- Rolls a cruiser skateboard over rough, damp paving, quietly and with grip.
- Runs on two 608 bearings (8 x 22 x 7 mm) with a 10 mm spacer, 11 mm across, between them. The bearings must stay in by themselves and take side loads from turning.
- Datum: the wheel's mid-plane. Washers clamp the bearings' inner rings at 12 mm each way. Inboard of that, the axle carrier's end widens from 12 mm across, sloping back 25 degrees from its face.
- Largest diameter: 60 mm, to clear the leaning deck.
- Load: 1,500 N on one wheel at worst.
- Quantity: 40,000 a year.

Grip and quiet running call for a soft, tough tyre, and a solid one needs no separate core. The wheel is polyurethane rubber, cured in a mould, with one face turned afterwards.

It is 55 mm across, inside the 60 mm limit, and 34 mm wide. The 24 mm flat tread runs into rounded shoulders that ride over paving edges.

The bearing seats are 21.4 mm, so they stretch about 3% over the 22 mm rings and hold them. Between them a shoulder 10 mm wide sets the spacing and takes side loads on the outer rings. Its 15 mm bore passes the spacer freely.

Both faces are dished 3.5 mm deep from 41 mm across, which leaves room for the axle carrier's end. A short taper at each seat's mouth guides the bearing in.

The model, in OpenSCAD:

```openscad
// Wheel.

$fn = 96;

WHEEL_D = 55;
WHEEL_W = 34;
TREAD_W = 24;
DISH_D = 41;
DISH_DEPTH = 3.5;
BEARING_W = 7;
SEAT_D = 21.4;  // the seats stretch by 3% over the bearings
WHEEL_BORE = 15;
SPACER_L = 10;
HUB_W = SPACER_L + 2 * BEARING_W;

// the shoulder arc leaves the dish's rim level and ends at the tread
shoulder_x = (WHEEL_D - DISH_D) / 2;
shoulder_z = (WHEEL_W - TREAD_W) / 2;
shoulder_r = (pow(shoulder_x, 2) + pow(shoulder_z, 2)) / (2 * shoulder_z);
shoulder_a = 2 * atan2(shoulder_z, shoulder_x);
shoulder_steps = 24;

// upper half of the section, from the tread in to the bore
half_profile = concat(
    [for (i = [shoulder_steps:-1:0])
        let (a = shoulder_a * i / shoulder_steps)
        [DISH_D / 2 + shoulder_r * sin(a), WHEEL_W / 2 - shoulder_r * (1 - cos(a))]],
    [
        [SEAT_D / 2 + 0.7, WHEEL_W / 2 - DISH_DEPTH],
        [SEAT_D / 2, HUB_W / 2 + 0.5],
        [SEAT_D / 2, SPACER_L / 2],
        [WHEEL_BORE / 2, SPACER_L / 2],
    ]
);

module wheel() {
    rotate_extrude()
        polygon(concat(
            half_profile,
            [for (i = [len(half_profile) - 1:-1:0])
                [half_profile[i][0], -half_profile[i][1]]]
        ));
}

wheel();
```
